A bare thumb joystick module must become something a pupil can hold in one hand, on a lead to a desk robot. Measured from the stick's axis, the module's board is 26 by 34 by 1.6 mm, with four 3 mm holes at 20 by 26.5 mm for 2.2 by 6.5 mm screws and solder tails 1.5 mm long below. At full tilt the thumb cap comes down to 5.6 mm above the board, 13 mm from the axis. A plug on the rear edge reaches 30 mm behind the axis. Its lead, a bundle 2.4 mm thick, must leave to the rear and be held by a 2.5 mm cable tie, so that tugs never reach the plug. It is handled indoors by pupils, and 200 are needed a year.

A tray open at the top does the job in one PLA print, floor down, without supports.

It is 32 mm wide and 71 mm long, with 7 mm corners and a rounded upper edge for the hand. Most of the length lies behind the stick, where plug and lead need it. The rim is 11.2 mm high, 4 mm above the board, so it guards the board's edge and still stays 1.6 mm below the tilted thumb cap.

Four corner seats hold the board 5.6 mm up. The solder tails hang free above the 2 mm floor, and the screws enter 4.9 mm, ending 0.7 mm short of the underside.

Behind the plug stands a 3 mm rib with a slot through it. The tie grips the lead against this rib, and the lead leaves by a notch 2.8 mm wide in the rear wall.

CAD program (CadQuery, mm):

```python
"""Joystick grip. A tray that lies in the hand and covers the module's solder tails; the origin is under the stick."""

import cadquery as cq

CLEAR = 0.2  # a side, where a print takes another part
LEAD_IN = 0.3
FLOOR = 2  # of the tray
BOARD_SCREW = (2.2, 6.5, 4.2, 1.83)  # thread, length, head diameter, head height
PILOT = {1.4: 1.1, 1.7: 1.35, 2: 1.6, 2.2: 1.75}
WALL = 3
TIE_SLOT = (3.2, 1.4)
STICK_BOARD = (26, 34)
STICK_HOLES = (20, 26.5)
HAND_W, HAND_H, HAND_R, HAND_EDGE = 32, 11.2, 7, 1
HAND_FRONT, HAND_REAR, HAND_WALL = -22, 49, 2.4
STICK_SEAT = 5.6
ANCHOR_Y, ANCHOR_L, ANCHOR_H = 43, 7.2, 8.4  # the rib that the lead is tied to
CORE_D = 1.2
BUNDLE = 2 * CORE_D  # the joystick's four cores, two by two
ON = (True, True, False)

grip = (
    cq.Workplane(origin=(0, (HAND_FRONT + HAND_REAR) / 2, 0))
    .box(HAND_W, HAND_REAR - HAND_FRONT, HAND_H, centered=ON)
    .edges("|Z").fillet(HAND_R)
    .faces(">Z").edges().fillet(HAND_EDGE)
    .faces("<Z").edges().chamfer(2 * LEAD_IN)
)
board_pocket = (
    cq.Workplane(origin=(0, 0, FLOOR))
    .box(STICK_BOARD[0] + 2 * CLEAR, STICK_BOARD[1] + 2 * CLEAR, HAND_H, centered=ON)
    .edges("|Z").fillet(1)
)
lead_pocket = (
    cq.Workplane(origin=(0, 0, FLOOR))
    .box(HAND_W - 4 * HAND_WALL, HAND_REAR - HAND_WALL, HAND_H, centered=(True, False, False))
    .edges("|Z").fillet(HAND_R - HAND_WALL)
)
grip = grip.cut(board_pocket.union(lead_pocket))
rim = grip.faces(">Z").val().innerWires()[0]
grip = grip.newObject(rim.Edges()).chamfer(LEAD_IN)

# A seat in each corner of the pocket
grip = grip.union(
    cq.Workplane()
    .rarray(*STICK_HOLES, 2, 2)
    .box(STICK_BOARD[0] - STICK_HOLES[0] + 1, STICK_BOARD[1] - STICK_HOLES[1] + 1, STICK_SEAT, centered=ON)
)
grip = (
    grip.copyWorkplane(cq.Workplane(origin=(0, 0, STICK_SEAT)))
    .rarray(*STICK_HOLES, 2, 2)
    .hole(PILOT[BOARD_SCREW[0]], STICK_SEAT)
)

# The lead is tied to a rib, and leaves by a notch
grip = grip.union(
    cq.Workplane(origin=((BUNDLE + WALL) / 2, ANCHOR_Y, FLOOR))
    .box(WALL, ANCHOR_L, ANCHOR_H - FLOOR, centered=ON)
)
grip = grip.cut(
    cq.Workplane(origin=((BUNDLE + WALL) / 2, ANCHOR_Y, ANCHOR_H - BUNDLE))
    .rect(WALL, TIE_SLOT[0])
    .extrude(-TIE_SLOT[1])
)
grip = grip.cut(
    cq.Workplane(origin=(0, HAND_REAR, ANCHOR_H - BUNDLE - CLEAR))
    .box(BUNDLE + 2 * CLEAR, 2 * (HAND_WALL + LEAD_IN), HAND_H, centered=ON)
)

result = grip
```
